- Holds a disc magnet, 6 mm across and 2.5 mm thick, on a motor shaft's tail so that an angle sensor can read it.
- Measured from the shaft's end face: a central hole 5 mm across and 7 mm deep in the steel shaft; the sensor's circuit board 6.5 mm away; the magnet's outer face wanted 2.5 mm short of that board.
- It turns inside a fixed 12 mm hole that lies 1.1 to 3.4 mm from the shaft's end.
- Steel close behind the magnet would weaken its field at the sensor.
- Up to 4,000 rpm, at about 100 °C, with no load but its own weight.
- 5,000 a year.

The part must keep the magnet away from the shaft's steel, centre it, and stay out of its field. That calls for a non-magnetic metal. Brass C360 turns quickly from bar, and turning keeps pocket and stem on one axis.

The magnet's face belongs 4 mm from the shaft's end, so the head is 4 mm high. Its pocket is 2.5 mm deep, which sets the magnet flush and leaves 1.5 mm of brass between it and the steel. The pocket is 6.05 mm across, with room for a film of adhesive. A 9 mm head leaves a wall of about 1.5 mm round the magnet and the same clearance in the 12 mm hole.

The stem is 4.97 mm across, for bonding into the 5 mm hole. At 5 mm long it ends 2 mm above the hole's floor, where surplus adhesive collects. The head's underside sets the height.

The model, in CadQuery:

```python
"""Magnet holder."""

import math
import cadquery as cq

GLUE = 0.03
RING_EDGE = 0.3
HOLDER_D = 9
HOLDER_H = 4
STEM_D = 5
STEM_L = 5
SENSOR_MAGNET_T = 2.5
HOLDER_POCKET_D = 6.05


def tan(angle):
    return math.tan(math.radians(angle))


def holder_profile():
    stem, head = STEM_D / 2 - GLUE / 2, HOLDER_D / 2
    return [(stem - RING_EDGE, -STEM_L), (stem, RING_EDGE - STEM_L), (stem, 0), (head, 0), (head, HOLDER_H - RING_EDGE), (head - RING_EDGE, HOLDER_H)]


pocket, floor = HOLDER_POCKET_D / 2, HOLDER_H - SENSOR_MAGNET_T
holder = (
    cq.Workplane("XZ")
    .polyline([(0, -STEM_L), *holder_profile(), (pocket + RING_EDGE, HOLDER_H), (pocket, HOLDER_H - RING_EDGE * tan(30)),
               (pocket, floor), (0, floor)])
    .close()
    .revolve(360, (0, 0), (0, 1))
)

result = holder
```
